- Bearing for a bell crank that drives a breaker's contact. Each crank has two: one at its pivot, and one where the drive bars push it.
- The crank is a steel plate 8 mm thick, with 12 mm holes.
- A steel pin, 7.95 mm in diameter, passes through each hole. It is held in two plates that stand 18.6 mm apart, and the crank must run midway between them.
- Motion: about 21° to and fro at each switching, with long rests between.
- Load at the pivot, with the breaker closed: 1,610 N from the contact spring on a 30 mm arm, and 1,610 x 30/80 = 604 N from the bars on an 80 mm arm. At right angles, these make 1.7 kN.
- The box is closed to IP54, but sees frost and summer heat, and the joint is hard to reach for greasing.
- 6,000 a year.

Steel on steel would tend to seize after long rests without fresh grease, so the crank gets bronze bushes. CuSn12 stands high pressure at slow, short movements.

The bore is reamed to 8 mm, which gives the pin 0.05 mm of play, and a little less once the bush is pressed in. The outside is 0.03 mm larger than the crank's 12 mm hole, so the bush is pressed in and turns with the crank. The wall is 2 mm.

The bush is 18 mm long although the crank is only 8 mm thick. It stands out 5 mm on each side and so keeps the crank midway between the plates, with 0.3 mm to spare at each end. Separate spacers are not needed. The length also lowers the pressure: 1.7 kN / (8 x 18 mm) is 12 MPa, where a bush as thin as the crank would bear 27 MPa.

It is turned from bar, with 0.4 mm chamfers that start it straight in the press.

The model, in CadQuery:

```python
"""Link bush."""

import cadquery as cq

TIGHT = 0.03
PIN_D = 8
LINK_BUSH_D = 12
BUSH_LONG = 18


def make_ring(bore, outside, long, edge):
    return (
        cq.Workplane("XY")
        .circle(outside / 2)
        .extrude(long)
        .edges("%CIRCLE")
        .chamfer(edge)
        .faces(">Z")
        .workplane()
        .hole(bore)
    )


result = make_ring(PIN_D, LINK_BUSH_D + TIGHT, BUSH_LONG, 0.4)
```
